The front wall of a robot's housing has a window for a stereo camera. This part holds the camera and fills the rest of the window. Datum: deck level on the centre line; x across, y up, depth measured inwards from the panel's outer face, which lies against the inside of the wall.

- The window is 172 x 58 mm, centred at y 98.5. The wall is flat inside to x ±115 and down to y 50.
- M4 studs, 10 mm long, stand on the wall at x ±96, y 74 and 120. Their weld flanges are 5.5 mm across, and they may be 0.7 mm out.
- The camera body is 164 wide, 36 high and 36 deep, with its top at y 136. Its nose, 160 x 24 mm, is centred at y 114 and ends level with the panel's outer face; the body begins 2 mm behind that, and its top front edge has a 2.5 mm chamfer.
- The camera's M4 threads are in its top at x ±50, 24 mm in from the panel's outer face.
- A frame lies above at y 144.
- 200 a year, indoors.

The camera's threads are in its top, so it hangs from a shelf. I fold face and shelf from one 2 mm 5052 sheet, which fixes the camera's place to the window without a second bracket.

The face is 212 mm wide and starts at y 62, so it covers the window with 20 mm to spare at each side for the studs. Its cut-out of 160.6 x 24.6 mm leaves 0.3 mm around the camera's nose. The shelf is 144 mm wide and 34 mm deep, with its underside at y 136 on the camera and its top at 138, which leaves room for screw heads under the frame. The fold has an inside radius of 2 mm, which the camera's chamfer clears by 0.35 mm at the ends of the bend and 0.9 mm at its middle.

The stud holes are 7 mm, which leaves 0.75 mm around the weld flanges and takes up the welding error; flange nuts cover them. The panel is laser cut, folded and painted.

The model, in FreeCAD:

```python
"""Front panel."""

import math
import FreeCAD as App
import Part
from FreeCAD import Vector

SHELL_T = 2
SHELL_R = 2
WINDOW_R = 4
CAMERA_W = 164
CAMERA_D = 36
CAMERA_Y = 114
CAMERA_FACE_H = 24
CAMERA_TOP = CAMERA_Y + 22
CAMERA_SCREWS = [(-50, 24), (50, 24)]
PANEL_W, PANEL_BOTTOM, PANEL_STUDS, STUD_HOLE = 212, 62, [(x, y) for x in (-96, 96) for y in (74, 120)], 7
CLEAR = {3: 3.4, 4: 4.5, 5: 5.5, 6: 6.6, 8: 9}


def holes(points, d, depth, plane=App.Placement()):
    """Round holes from a plane, along its normal for a positive depth."""
    normal = plane.Rotation.multVec(Vector(0, 0, 1))
    return [Part.makeCylinder(d / 2, depth, plane.multVec(Vector(x, y, 0)), normal) for x, y in points]


def rounded_plate(width, height, r, bottom):
    """A sheet with round corners, centred in x, from bottom up in y."""
    plate = Part.makeBox(width, height, SHELL_T, Vector(-width / 2, bottom, 0))
    corners = [e for e in plate.Edges if e.BoundBox.ZLength > SHELL_T / 2]
    return plate.makeFillet(r, corners)


def flange(y, width, length, t, r):
    """A square bend and a plain flange that ends at length from the sharp corner."""
    back = r + t
    x = -width / 2
    start, pivot_z = y - back, back
    c = math.sqrt(0.5)
    p = [
        Vector(x, start, 0),
        Vector(x, y, back),
        Vector(x, y, length),
        Vector(x, y - t, length),
        Vector(x, y - t, back),
        Vector(x, start, t),
    ]
    outer = Part.Arc(p[0], Vector(x, start + back * c, pivot_z - back * c), p[1])
    inner = Part.Arc(p[4], Vector(x, start + r * c, pivot_z - r * c), p[5])
    section = Part.Wire([
        outer.toShape(),
        Part.makeLine(p[1], p[2]),
        Part.makeLine(p[2], p[3]),
        Part.makeLine(p[3], p[4]),
        inner.toShape(),
        Part.makeLine(p[5], p[0]),
    ])
    return Part.Face(section).extrude(Vector(width, 0, 0))


BEND_90 = SHELL_R + SHELL_T

top = CAMERA_TOP + SHELL_T
face = rounded_plate(PANEL_W, top - BEND_90 - PANEL_BOTTOM, WINDOW_R, PANEL_BOTTOM)
window_h = CAMERA_FACE_H + 0.6
window = rounded_plate(CAMERA_W - 3.4, window_h, 3, CAMERA_Y - window_h / 2)

panel = face.cut(window)
panel = panel.fuse(flange(top, CAMERA_W - 20, CAMERA_D - 2, SHELL_T, SHELL_R)).removeSplitter()

shelf = App.Placement(Vector(0, top, 0), App.Rotation(Vector(1, 0, 0), 90))
for hole in holes(CAMERA_SCREWS, CLEAR[4], SHELL_T, shelf) + holes(PANEL_STUDS, STUD_HOLE, SHELL_T):
    panel = panel.cut(hole)

result = panel
Part.show(result)
```
